Please design the insulator between one stator tooth and its coil. Heights count outward from the flat at the tooth's root, which lies 55.5 mm from the motor's axis.

- The tooth is 14 mm wide, in a pack 102 mm long. There are twelve teeth at 30°, so each neighbour's space begins at a plane 15° from the tooth's centreline.
- The yoke's inside is 73.25 mm from the axis.
- The coil comes ready wound and slides on from outside. It is 13.7 mm high. Its opening is 16.7 mm wide with round ends, whose centres are 103 mm apart; its outside is 28.5 mm wide. The wire's edges have R0.5.

The winding works at 250 V and needs 2.5 mm of creepage above the coil. Coils reach about 140 °C, and varnish follows. Twelve per motor make 96,000 a year.

Varnish, 140 °C and thin walls point to PPS-GF40, and 96,000 a year to injection moulding.

The part is a tube with one flange at the tooth's root, open at the top so that the coil slides on. The flange and the tube's outer wall are 0.85 mm thick. The flange, 28.8 mm wide, carries the coil's full width and stays about 0.9 mm from the next bobbin.

Total height is 0.85 + 13.7 + 2.5 = 17.05 mm. The tube so stands 2.5 mm over the coil for creepage and still clears the yoke.

The tube has 0.12 mm of play a side on the tooth at its narrow end, and half a degree of draft. Its ends are round to carry the coil's turns. Solid, they would be some 8 mm thick and sink, so each nose is cored out behind a thin end wall. The fillet where tube meets flange is R0.4, which the wire's R0.5 edge clears.

The model, in CadQuery:

```python
"""Bobbin. x runs along the tooth, z outward from its root."""

import math
import cadquery as cq

STACK_L = 102
TOOTH_W = 14
BOBBIN_WALL, BOBBIN_PLAY, BOBBIN_END_PLAY, BOBBIN_DRAFT, BOBBIN_RIM = 0.85, 0.12, 0.4, 0.5, 14.4
BOBBIN_FILLET = 0.4  # in all its inside corners; the wire's own edges, R0.5, clear it
CREEPAGE = 2.5  # IEC 60664-1, 250 V: each bobbin's tube stands so far over its coil
WIRE_T = 1.1
TURNS = 11
TURN_PITCH = 1.2
COIL_STRAIGHT = STACK_L + 1
COIL_H = (TURNS - 0.5) * TURN_PITCH + WIRE_T


def tan(degrees):
    return math.tan(math.radians(degrees))


BOBBIN_H = BOBBIN_WALL + COIL_H + CREEPAGE
BOBBIN_LEAN = BOBBIN_H * tan(BOBBIN_DRAFT)
BOBBIN_INSIDE = TOOTH_W / 2 + BOBBIN_PLAY + BOBBIN_LEAN  # half width at the flange


def bobbin_hollow():
    """The window for the tooth and the two cored noses."""
    window = STACK_L + 2 * (BOBBIN_END_PLAY + BOBBIN_LEAN)

    def nose_section(lean):
        return (
            cq.Sketch()
            .push([(COIL_STRAIGHT / 2, 0)])
            .circle(BOBBIN_INSIDE - lean)
            .reset()
            .rect(window + 2 * (BOBBIN_WALL + lean), 4 * BOBBIN_INSIDE, mode="s")
            .clean()
            .vertices("<X")
            .fillet(BOBBIN_FILLET + BOBBIN_LEAN - lean)
            .reset()
        )

    outline = (
        cq.Sketch()
        .rect(window, 2 * BOBBIN_INSIDE)
        .vertices()
        .fillet(BOBBIN_FILLET + BOBBIN_LEAN)
        .reset()
    )
    hollow = cq.Workplane("XY").placeSketch(outline).extrude(BOBBIN_H, taper=BOBBIN_DRAFT)
    nose = (
        cq.Workplane("XY")
        .placeSketch(
            nose_section(0),
            nose_section(BOBBIN_LEAN).moved(cq.Location(cq.Vector(0, 0, BOBBIN_H))),
        )
        .loft(ruled=True)
    )
    return hollow.union(nose).union(nose.mirror("YZ"))


tube_d = 2 * (BOBBIN_INSIDE + BOBBIN_WALL)
tube_top_d = tube_d - 2 * BOBBIN_LEAN
tube = (
    cq.Workplane("XY")
    .slot2D(COIL_STRAIGHT + tube_d, tube_d)
    .workplane(offset=BOBBIN_H)
    .slot2D(COIL_STRAIGHT + tube_top_d, tube_top_d)
    .loft(ruled=True)
)
flange = (
    cq.Workplane("XY")
    .slot2D(COIL_STRAIGHT + 2 * BOBBIN_RIM, 2 * BOBBIN_RIM)
    .extrude(BOBBIN_WALL)
)
# the foot of the tube, inside the flange's rim
foot_x, foot_y = COIL_STRAIGHT / 2 + BOBBIN_RIM - 1, BOBBIN_RIM - 1
bobbin = (
    tube.union(flange)
    .edges(
        cq.selectors.BoxSelector(
            (-foot_x, -foot_y, BOBBIN_WALL - 0.1),
            (foot_x, foot_y, BOBBIN_WALL + 0.1),
            boundingbox=True,
        )
    )
    .fillet(BOBBIN_FILLET)
    .cut(bobbin_hollow())
)

result = bobbin
```
